On each side of a cargo drone's landing gear, a front and a rear leg stand 424 mm apart. A straight member ties them together partway up, so that a leg caught on the ground shares its load with the other.

Requirements, measured from either leg's axis toward the other leg:

- Each end enters a clamp fitting with a 16.1 mm round bore, whose floor is 13 mm from the leg's axis.
- One M3 bolt crosses each fitting 24 mm from the leg's axis. The two bolts are parallel.
- Load: 170 N push or pull along the member, from dragging the loaded 69 kg craft at a friction of 0.5.
- It must resist wet grass and grit, and serve as a handhold: 170 N across its middle.
- Quantity: 400 a year.

A push and pull along a straight line calls for a plain tube: 16 x 1 mm in 6061-T6, sawn, drilled and left bare, since the alloy resists wet grass. It is 398 mm long and reaches from one fitting's floor to the other's.

The load hardly tests it. As a pin-ended strut it buckles at about 5.7 kN, against 170 N. At the bolt holes the M3 bears on two 1 mm walls: 170 / (2 x 3 x 1) = 28 MPa. As a handhold it bends with 170 N x 398 mm / 4 = 17 N m, or 102 MPa on 166 mm³, against a yield of 240. The diameter therefore comes from the fittings, and the thin wall keeps mass down.

Each end has one 3.4 mm cross hole, 11 mm from the cut, through both walls. Both are drilled in one direction in the same jig, so the bolts line up with their fittings and the tube can go in either way round.

The part in CadQuery (millimetres):

```python
"""Brace. z runs along the tube from one cut end, which lies 13 mm from its leg's axis."""

import cadquery as cq

HOOP_Y = 212
BRACE_D = 16
BRACE_WALL = 1
TEE_FLOOR = 13
BRACE_TEE = dict(ring=26, width=22, neck=20.5, reach=33, bore=BRACE_D, bolt=3, bolt_at=24)
CLEAR = {3: 3.4, 4: 4.5, 5: 5.5, 6: 6.6}  # clearance holes, ISO 273 medium


def hollow_round(outside, wall, length):
    return cq.Workplane("XY").circle(outside / 2).circle(outside / 2 - wall).extrude(length)


BRACE_L = 2 * (HOOP_Y - TEE_FLOOR)
STRUT_BOLT_Z = BRACE_TEE["bolt_at"] - TEE_FLOOR
length = BRACE_L

bolt_holes = (
    cq.Workplane("XZ")
    .pushPoints([(0, STRUT_BOLT_Z), (0, length - STRUT_BOLT_Z)])
    .circle(CLEAR[3] / 2)
    .extrude(BRACE_D, both=True)
)
tube = hollow_round(BRACE_D, BRACE_WALL, length).cut(bolt_holes)

result = tube
```
